We need the lid over the electronics of a crop-spraying drone, 120 a year. It keeps rain and chemical spray off and comes away for service.

Heights count from the arms' centre plane, positions from the hub's middle.
- The hub's side shell ends at 46 mm. It is a hexagon, 326 mm across flats, with its corners cut to 342 mm across.
- An 8 mm wide sponge strip seals on that edge.
- Six M3 posts end at 67.5 mm, on a radius of 104 mm, in line with the flats.
- The flight controller, 48 x 72 mm, stands in the middle and reaches 62.5 mm. Its leads need room above.
- An antenna mast stands 100 mm toward the tail. Its foot has a 22 mm shoulder that seats at 75 mm and a 10 mm threaded stem below. The frame takes knocks on the mast.

Large, thin and weatherproof, at 120 a year: that suits vacuum forming. I use 1.5 mm ASA, which stands sunlight, over a raised tool, and paint it. The side walls have 4 degrees of draft so that the piece lifts off.

The rim comes down to 41 mm, so it overlaps the shell by 5 mm with at least 1.6 mm of clearance, and drips fall outside. Above it a sloping shoulder gives the sponge strip its seat.

The crown's outside lies at 69 mm. Less the 1.5 mm skin, it rests exactly on the six posts, through 3.4 mm holes. A raised panel along the middle reaches 75 mm. It stiffens the crown, leaves 11 mm above the flight controller and gives the mast's foot a level seat, with a 10.5 mm hole for its stem.

The part in CadQuery (millimetres):

```python
"""Canopy."""

import math
import cadquery as cq

ARMS = 6
ARM_ANGLES = [360 / ARMS * k for k in range(ARMS)]
CORNER_ANGLES = [angle + 180 / ARMS for angle in ARM_ANGLES]
CLEAR = {3: 3.4, 4: 4.5, 5: 5.5, 6: 6.6}
PLATE_T = 2.5
PLATE_GAP = 50
CORNER_OUT = 8  # how much further out the six cut corners lie than the flats
PLATE_TOP = PLATE_GAP / 2 + PLATE_T
CANOPY_POST_R, CANOPY_POST_H = 104, 40
SKIN = 1.5
SKIN_DRAFT = 4
SKIN_ROUND = 6
CANOPY_RIM, CANOPY_SHOULDER = 41, 54
CANOPY_FLAT, CANOPY_ROUND = 166.5, 9
CROWN_FLAT = 114
CROWN_Z = PLATE_TOP + CANOPY_POST_H + SKIN
RIDGE = [(18, -120), (62, 35), (22, 116)]  # half of the raised panel, from tail to nose
RIDGE_Z, RIDGE_SLOPE = 75, 35
MAST_Y, MAST_HOLE = -100, 10.5


def polar(radius, angle):
    return radius * math.cos(math.radians(angle)), radius * math.sin(math.radians(angle))


def holes(z, spots, d, depth):
    """Round holes from a height down into the piece."""
    return cq.Workplane("XY", origin=(0, 0, z)).pushPoints(spots).circle(d / 2).extrude(-depth)


def rounded_block(faces, radius, inset=0):
    """The block within faces (point, outward normal), all edges rounded; with an inset, the room inside its wall."""
    core = cq.Workplane("XY").box(900, 900, 900)
    for point, normal in faces:
        origin = cq.Vector(*point) - cq.Vector(*normal).normalized() * radius
        plane = cq.Plane(origin=origin, normal=cq.Vector(*normal))
        core = core.cut(cq.Workplane(plane).rect(2400, 2400).extrude(1500))
    shells = core.solids().val().shell([], radius - inset).Shells()
    outer = max(shells, key=lambda s: s.BoundingBox().DiagonalLength)
    return cq.Workplane(obj=cq.Solid.makeSolid(outer))


def facets(flat, z, rise):
    """Twelve faces round the hub that pass through height z, with normals that rise by an angle."""
    sides = [(a, flat) for a in ARM_ANGLES] + [(a, flat + CORNER_OUT) for a in CORNER_ANGLES]
    return [((*polar(out, a), z), (*polar(math.cos(math.radians(rise)), a), math.sin(math.radians(rise)))) for a, out in sides]


CANOPY_POSTS = [polar(CANOPY_POST_R, a) for a in ARM_ANGLES]


def canopy_form(inset):
    foot = ((0, 0, CANOPY_RIM - 30), (0, 0, -1))
    slope = 90 - math.degrees(math.atan2(CROWN_Z - CANOPY_SHOULDER, CANOPY_FLAT - CROWN_FLAT))
    rim = RIDGE + [(-x, y) for x, y in reversed(RIDGE)]
    rise = 1 / math.tan(math.radians(RIDGE_SLOPE))
    flanks = [((*a, RIDGE_Z), ((b[1] - a[1]) / math.dist(a, b), (a[0] - b[0]) / math.dist(a, b), rise)) for a, b in zip(rim, rim[1:] + rim[:1])]
    body = rounded_block([*facets(CANOPY_FLAT, CANOPY_RIM, SKIN_DRAFT), *facets(CROWN_FLAT, CROWN_Z, slope), ((0, 0, CROWN_Z), (0, 0, 1)), foot], CANOPY_ROUND, inset)
    ridge = rounded_block([*flanks, ((0, 0, RIDGE_Z), (0, 0, 1)), ((0, 0, CANOPY_SHOULDER - 4), (0, 0, -1))], SKIN_ROUND, inset)
    return body.union(ridge)


canopy = (
    canopy_form(0)
    .cut(canopy_form(SKIN))
    .cut(cq.Workplane("XY", origin=(0, 0, CANOPY_RIM)).rect(900, 900).extrude(-100))
    .cut(holes(CROWN_Z + 1, CANOPY_POSTS, CLEAR[3], 4))
    .cut(holes(RIDGE_Z + 1, [(0, MAST_Y)], MAST_HOLE, 4))
)

result = canopy
```
